Two vertical guide tubes carry the head plate of a probe lift on a seabed station. Each tube is titanium grade 2, 70 mm outside with a 4 mm wall, and open at the top. We need a part for each tube end, two a year, that lets the head plate be screwed down and taken off again.

The tube's end face is the datum, and the plate lies on it. The plate is 10 mm thick and its M12x25 screw comes down on the tube's axis. When the probe is pushed into the bed, the head is pushed up and pulls on each tube with about 0.85 kN. The joint stands in sea water.

An open tube has nowhere for a screw on its axis, so the end needs a solid centre with a thread. I turn a short plug from titanium grade 2, which can be welded to the tube round its end.

The tube's bore is 62 mm and the plug is 61.8, so it slips in and centres itself. A 1 mm taper on the lower edge starts it. It sits flush with the tube's end, and the head plate rests on both. The weld runs in that same face, where a bead would hold the plate off, so it must be dressed flush before the plate goes on. If only 1 mm of its depth is left round the plug's 194 mm, 0.85 kN stresses it to about 4 MPa.

The screw reaches 15 mm below the plate. The plug is 20 mm long and tapped M12 right through, so the screw can't bottom. At 0.85 kN on an M12 thread of 84 mm² the stress is only 10 MPa, so the screw's length sets the plug's length, not the load.

The model, in FreeCAD:

```python
"""Upright plug. z = 0 is its lower end; its top, at z = 20, is flush with the tube's end face."""

import FreeCAD as App
import Part
from FreeCAD import Vector

UPRIGHT = (70, 4)
UPRIGHT_PLUG = 20


def spin(profile):
    """Revolves (radius, z) corners about z."""
    points = [Vector(r, 0, z) for r, z in profile]
    section = Part.Face(Part.makePolygon(points + points[:1]))
    return section.revolve(Vector(0, 0, 0), Vector(0, 0, 1), 360)


UPRIGHT_PLUG_PROFILE = [(6, 0), (UPRIGHT[0] / 2 - UPRIGHT[1] - 1, 0), (UPRIGHT[0] / 2 - UPRIGHT[1] - 0.1, 1), (UPRIGHT[0] / 2 - UPRIGHT[1] - 0.1, UPRIGHT_PLUG), (6, UPRIGHT_PLUG)]

result = spin(UPRIGHT_PLUG_PROFILE)
Part.show(result)
```
